In the outer link of a lifting jib, a short upright ties the lower chord to the upper one. The datum is where the upright's centreline meets the lower chord's upper face.

- Lower chord: its face rises outward at 29°
- Upper chord: its underside is 230.5 mm above the datum and rises outward at 4°
- Both chords are 80 mm wide tubes, 60 mm deep, with 4 mm walls
- A diagonal lands on the lower chord; its upper edge ends 30 mm inward of the datum, measured level
- Pin-jointed, the upright carries almost nothing; it must hold the lower chord, under 15 kN of push, in line: allow 0.4 kN
- Welded closed and painted
- Yearly need: 120

With 0.4 kN to carry, strength doesn't choose this tube. Stock and joints do. It is cut from the chords' own S355 section, 80 × 60 × 4 mm, so the shop holds no extra size and the side walls line up with the chords' for welding.

The 60 mm side lies along the link. Half of it reaches exactly to the diagonal's edge, 30 mm from the centreline, so the two meet without overlapping.

The length is 230.5 mm on the centreline. The saw cuts the lower end 29° from square and the upper end 4°, and both sit flat on their chords. A 6 mm vent at mid-height lets air out while the ends are welded.

CAD program (build123d, mm):

```python
"""Queen post, laid along x: the datum is the origin, the upper end lies toward +x, and +y points inward along the link."""

import math
from collections import namedtuple
from build123d import *

UP = (Align.CENTER, Align.CENTER, Align.MIN)
Z = Vector(0, 0, 1)
Tube = namedtuple("Tube", "w h wall r")
Bar = namedtuple("Bar", "tube length start end place")  # start, end: the mitres
Drilled = namedtuple("Drilled", "at along d depth pitch blind", defaults=(0, False))  # with a pitch it is tapped


def sin(degrees):
    return math.sin(math.radians(degrees))


def cos(degrees):
    return math.cos(math.radians(degrees))


def tan(degrees):
    return math.tan(math.radians(degrees))


def plumb(x):
    return (x, 0), 90


def beside(line, distance):
    """The parallel line, to the left of one that is given by a point and a slope."""
    (x, z), slope = line
    return (x - distance * sin(slope), z + distance * cos(slope)), slope


def crossing(line, other):
    ((x, z), slope), ((u, v), lean) = line, other
    run = ((u - x) * sin(lean) - (v - z) * cos(lean)) / sin(lean - slope)
    return x + run * cos(slope), z + run * sin(slope)


def member(tube, axis, start, end):
    """A length of tube along a line, mitred to the two lines that it runs between."""
    first, last = crossing(axis, start), crossing(axis, end)
    mitres = [90 - (cut[1] - axis[1]) % 180 for cut in (start, end)]
    return Bar(tube, math.dist(first, last), *mitres, Pos(*first) * Rot(0, 0, axis[1]))


def aim(at, way, toward=None):
    """The place whose z points that way."""
    return Plane(origin=at, z_dir=way, x_dir=toward).location


VENT = 6  # closed hollows breathe while they are welded
JIB = Tube(60, 80, 4, 8)
KING_X = 230
QUEEN_X = 790
RIDGE = ((KING_X + JIB.w, 2930), 4)
KEEL = ((KING_X + JIB.w, 2314), 29)
EAVES, KEEL_TOP = beside(RIDGE, -JIB.w), beside(KEEL, JIB.w)
QUEEN_POST = member(JIB, plumb(QUEEN_X + JIB.w / 2), KEEL_TOP, EAVES)


def vent(bar, share=0.5):
    """A breather in the far side of a truss member."""
    return Drilled((share * bar.length, 0, -bar.tube.h / 2), Z, VENT, bar.tube.wall)


def core(hole):
    """The drill of a hole: for a thread, its tap drill."""
    return round((hole.d - hole.pitch) * 10 + 0.01) / 10 if hole.pitch else hole.d


def drill(holes):
    for hole in holes:
        with Locations(aim(hole.at, hole.along)):
            with Locations((0, 0, -1)):
                Cylinder(hole.d / 2, hole.depth + 1, align=UP, mode=Mode.SUBTRACT)
            if hole.blind:
                floor = hole.depth + 3 * hole.pitch
                Cylinder(core(hole) / 2, floor, align=UP, mode=Mode.SUBTRACT)
                with Locations((0, 0, floor)):
                    Cone(core(hole) / 2, 0, core(hole) / 2 / tan(59), align=UP, mode=Mode.SUBTRACT)


bar = QUEEN_POST
drilled = [vent(QUEEN_POST)]

w, h, wall, r = bar.tube
with BuildPart() as tube:
    with BuildSketch(Plane.YZ.offset(-w)):
        RectangleRounded(w, h, r)
        RectangleRounded(w - 2 * wall, h - 2 * wall, r - wall, mode=Mode.SUBTRACT)
    extrude(amount=bar.length + 2 * w)
    split(bisect_by=Plane((0, 0, 0), z_dir=(cos(bar.start), -sin(bar.start), 0)))
    split(bisect_by=Plane((bar.length, 0, 0), z_dir=(cos(bar.end), -sin(bar.end), 0)), keep=Keep.BOTTOM)
    drill(drilled)

result = tube.part
```
